A link connects a latch's lever to the hook on a tailgate. It has to be the latch's spring too, because nothing else in the pull gives way.

- Datum: the axis on which its ends turn in the lever. The hook, 25 mm wide, pulls 115.1 mm ahead of it.
- The ends enter 5.6 mm holes in the lever's two walls, which are 24 mm apart outside and 19.4 mm inside. A separate tube joins the ends there.
- Between hook and lever it straddles a base and pin that reach 17.2 mm either side of the centre plane. It may reach 30 mm.
- When closed, its ends rest in notches of 2.6 mm radius in the base's two walls, 13.1 to 15.4 mm either side of the centre plane. This is the lever's stop.
- It may rise 26 mm above the line of pull and drop 15 mm below it.
- Closed pull is 500 N. The lever then stretches it a further 0.30 mm on the way to opening; the pull must stay under 750 N.
- No permanent set at 1,290 N.
- Mud and salt; 20,000 openings.
- 40,000 a year.

Straight legs would be far too stiff: 0.30 mm of stretch would take thousands of newtons. So each leg has a 54-degree knee of 25 mm radius, which sets the wire 20 mm off the line of pull. I estimate 1 mm of stretch at 500 N, which puts the peak near 650 N; this needs a test.

The wire is 5 mm, hard drawn to EN 10270-1 SH, and passes the 5.6 mm holes with a powder coat on. At 1,290 N the knee sees 645 x 20 / 12.3 = 1,050 MPa in bending, about 1,180 with curvature and tension. The elastic limit is near 1,330, so the margin is thin. Mild wire would yield at 500 N.

The legs are 41 mm apart inside and clear the base and its pin. The crossbar has 30 mm of straight for the hook. A CNC bender makes the final shape, with the ends 1 mm apart on one axis; they are sprung apart to enter the lever.

CAD program (FreeCAD, mm):

```python
"""Bail. The origin is the middle of the crossbar, on the wire's centre line; x runs back along the legs, z up.

The brief's datum, the axis of the ends, is at x = END_X, z = END_Z; the line of pull slopes down to it at 14.2 degrees.
"""

import FreeCAD as App
import Part
from FreeCAD import Vector
from math import cos, radians, sin, tan

WIRE, BAIL_W = 5, 46  # hard-drawn spring wire, EN 10270-1 SH; the width is on its centre line
CORNER_R = 8
LEG_L, KNEE_ANGLE, KNEE_R, SHIN_L = 91, 54, 25, 35
END_GAP, END_CHAMFER = 1, 0.5  # the ends are sprung into the handle and all but meet there


def toward(point, length, angle):
    """The point that lies `length` from `point`, at `angle` from +x."""
    return point[0] + length * cos(radians(angle)), point[1] + length * sin(radians(angle))


END_X, END_Z = toward((LEG_L, 0), SHIN_L, -KNEE_ANGLE)  # the axis of the bail's ends
BAIL_RADII = [CORNER_R, KNEE_R, CORNER_R, CORNER_R, KNEE_R, CORNER_R]


def bail_corners():
    """The wire's centre line from end to end."""
    side = [(0, BAIL_W / 2, 0), (LEG_L, BAIL_W / 2, 0), (END_X, BAIL_W / 2, END_Z), (END_X, END_GAP / 2, END_Z)]
    return [*[Vector(*p) for p in reversed(side)], *[Vector(x, -y, z) for x, y, z in side]]


def rounded_path(points, radii):
    """The line through `points`, with an arc of its own radius at each inner corner."""
    edges = []
    start = points[0]
    for before, corner, after, radius in zip(points, points[1:], points[2:], radii):
        back, ahead = (before - corner).normalize(), (after - corner).normalize()
        half_angle = back.getAngle(ahead) / 2
        setback = radius / tan(half_angle)
        arc_start, arc_end = corner + back * setback, corner + ahead * setback
        arc_mid = corner + (back + ahead).normalize() * (radius / sin(half_angle) - radius)
        edges.append(Part.LineSegment(start, arc_start).toShape())
        edges.append(Part.Arc(arc_start, arc_mid, arc_end).toShape())
        start = arc_end
    edges.append(Part.LineSegment(start, points[-1]).toShape())
    return Part.Wire(edges)


corners = bail_corners()
path = rounded_path(corners, BAIL_RADII)
profile = Part.Wire(Part.makeCircle(WIRE / 2, corners[0], Vector(0, 1, 0)))
bail = path.makePipeShell([profile], True, False)
end_edges = [edge for face in bail.Faces if isinstance(face.Surface, Part.Plane) for edge in face.Edges]
bail = bail.makeChamfer(END_CHAMFER, end_edges)

result = bail
Part.show(result)
```
